A slim air cylinder runs front to back under the top of an open frame and drives a pressing head. Each end needs a hanger: four a year.

Datum: the centre line of the slot in the rail's underside. The rail is 20 mm wide and its slot takes M4 nuts. The cylinder's axis lies 45 mm below this face. Its end shoulder is 14 mm from the datum towards the middle of the frame, and from there an M10 x 1 nose, 10 mm long, points back at the rail.

The cylinder must settle in line with two guide shafts that are fixed separately, so allow a little movement before tightening. Thrust along the axis is 43 N at the highest air pressure, either way; let one hanger bear it alone. It is in plain view, in a clean room.

This is a bracket with a 45 mm lever, so I bend it from 4 mm stainless 304 sheet, 40 mm wide. It needs no coating and is polished because it shows.

The foot lies under the rail with two 4.5 mm holes, 24 apart. The leg hangs just inside the rail's face; its far side is 14 mm from the slot's centre line, where the cylinder's shoulder seats. The nose passes 4 mm of sheet and leaves 6 mm for a 5 mm thin nut. A 10.5 mm hole gives 0.25 mm all round for lining up.

At 43 N the moment is 43 x 45 = 1,935 N mm. The weakest section is the foot at its holes, 31 mm wide: 1,935 / (31 x 4² / 6) = 23 MPa, about a ninth of yield.

The inside bend radius equals the thickness. The blank is cut by laser, and the holes are drilled after bending, so the eye's height does not depend on the bend.

The part in FreeCAD (millimetres):

```python
"""Cylinder hanger."""

import math

import FreeCAD as App
import Part
from FreeCAD import Vector

RIGHT, BACK, UP = Vector(1, 0, 0), Vector(0, 1, 0), Vector(0, 0, 1)
CLEAR = {3: 3.4, 4: 4.5, 5: 5.5, 10: 10.5}
HEIGHT = 430
PROFILE = 20
HALF = PROFILE / 2
SHAFT_Z = 365
HANGER_W, HANGER_T, HANGER_H, HANGER_PITCH = 40, 4, 58, 24
HANGER_DROP = HEIGHT - PROFILE - SHAFT_Z


hole = CLEAR[10]

outside = HALF + HANGER_T


def side_point(y, z):
    """A point of the side profile, on the hanger's -x side."""
    return Vector(-HANGER_W / 2, y, z)


def bend(radius):
    """A quarter arc of the bend, from the top plate down to the upright one."""
    y, z = HALF - HANGER_T, -2 * HANGER_T
    d = radius * math.sqrt(0.5)
    return Part.Arc(side_point(y, z + radius), side_point(y + d, z + d), side_point(y + radius, z)).toShape()


outer, inner = bend(2 * HANGER_T), bend(HANGER_T)
top = Part.makePolygon([
    inner.Vertexes[0].Point,
    side_point(-HALF, -HANGER_T),
    side_point(-HALF, 0),
    outer.Vertexes[0].Point,
])
upright = Part.makePolygon([
    outer.Vertexes[-1].Point,
    side_point(outside, -HANGER_H),
    side_point(HALF, -HANGER_H),
    inner.Vertexes[-1].Point,
])
side = Part.Wire(top.Edges + [outer] + upright.Edges + [inner])
part = Part.Face(side).extrude(RIGHT * HANGER_W)

holes = [
    Part.makeCylinder(CLEAR[4] / 2, 3 * HANGER_T, Vector(x, 0, -2 * HANGER_T), UP)
    for x in (-HANGER_PITCH / 2, HANGER_PITCH / 2)
]
holes.append(Part.makeCylinder(hole / 2, 3 * HANGER_T, Vector(0, HALF - HANGER_T, -HANGER_DROP), BACK))

result = part.cut(holes)
Part.show(result)
```
